- Anchors two tension springs that hold up a drone's arm when its power fails, and ties together the two cheek plates that carry the arm.
- Datum: the left cheek's inner face. The right one's is at 60.
- Each cheek has a 3.4 hole for an M3 screw from outside.
- Spring planes: 5 and 14.2 from the datum. The hooks are of 1.1 and 1.0 mm wire.
- Pull, with the arm at its lowest: 32 N at 5 and 31 N at 14.2, roughly side by side. It varies with each reading, for 100,000 readings.
- The hooks must not wander along the bar.
- Rain and dirt; mass counts.
- 30 a year.

A 6 mm bar of 6061-T6, turned to 60 long and tapped M3 at both ends, does both jobs. Its length sets the cheeks' distance.

Each hook lies in a groove 1.4 wide and 4.6 in diameter, which keeps it in its spring's plane. The grooves are the weak sections. The far cheek carries about 10 N, so at 14.2 the moment is 10 × 45.8 = 458 N·mm, and 458 / 9.6 mm³ = 48 MPa.

The groove at 5 lies over the thread, with 0.8 of wall left. The moment there is only 53 × 5 = 265 N·mm, which gives 34 MPa on the hollow section. Both are modest for a load that repeats 100,000 times, so steel would add mass without need. The bar is anodised against the weather.

The part in build123d (millimetres):

```python
"""Spring bar."""

import math
from build123d import *

PITCH = {2: 0.4, 2.5: 0.45, 3: 0.5, 4: 0.7}
DRILL_POINT = 140
LEAD_IN = 0.3
CHEEK_Z = 30
RETURN_Z = -25
CRANK_SPRING_Z = -15.8
HOOK_SEAT = 4.6
HOOK_W = 1.4
HOOK_ZS = (CHEEK_Z + RETURN_Z, CHEEK_Z + CRANK_SPRING_Z)
Z = Vector(0, 0, 1)
CUT = Mode.SUBTRACT


def face_of(points, r=0):
    """A polygon; r, or a point's third number, rounds its corners."""
    turn = sum(a[0] * b[1] - a[1] * b[0] for a, b in zip(points, [*points[1:], points[0]]))
    face = Face(Wire.make_polygon([p[:2] for p in (points if turn > 0 else points[::-1])]))
    for p in points:
        if radius := p[2] if len(p) > 2 else r:
            face = face.fillet_2d(radius, [min(face.vertices(), key=lambda v: math.dist((v.X, v.Y), p[:2]))])
    return face


def spun(profile):
    """A body of revolution about Z from (radius, z) points."""
    return Solid.revolve(Plane.XZ * face_of(profile), 360, Axis.Z)


def turned(profile, at=(0, 0, 0), way=Z, mode=Mode.ADD):
    add(Plane(at, z_dir=way) * spun(profile), mode=mode)


def point_length(d):
    return d / 2 / math.tan(math.radians(DRILL_POINT / 2))


def pilot_depth(d, depth):
    return depth + 2 * PITCH[d]


def tapped(at, way, d, depth):
    """A blind thread, with its tap drill running on below it."""
    core, end = d - PITCH[d], pilot_depth(d, depth)
    turned([(0, 0), (d / 2, 0), (d / 2, depth), (core / 2, depth), (core / 2, end), (0, end + point_length(core))], at, way, CUT)


def cross_bar(d, length, depth=7.5):
    """A turned bar with an M3 thread in each end."""
    r = d / 2
    with BuildPart() as bar:
        turned([(0, 0), (r - LEAD_IN, 0), (r, LEAD_IN), (r, length - LEAD_IN), (r - LEAD_IN, length), (0, length)])
        tapped((0, 0, 0), Z, 3, depth)
        tapped((0, 0, length), -Z, 3, depth)
    return bar.part


with BuildPart() as bar:
    add(cross_bar(6, 2 * CHEEK_Z))
    for z in HOOK_ZS:
        turned([(HOOK_SEAT / 2, -HOOK_W / 2), (4, -HOOK_W / 2), (4, HOOK_W / 2), (HOOK_SEAT / 2, HOOK_W / 2)], (0, 0, z), Z, CUT)

result = bar.part
```
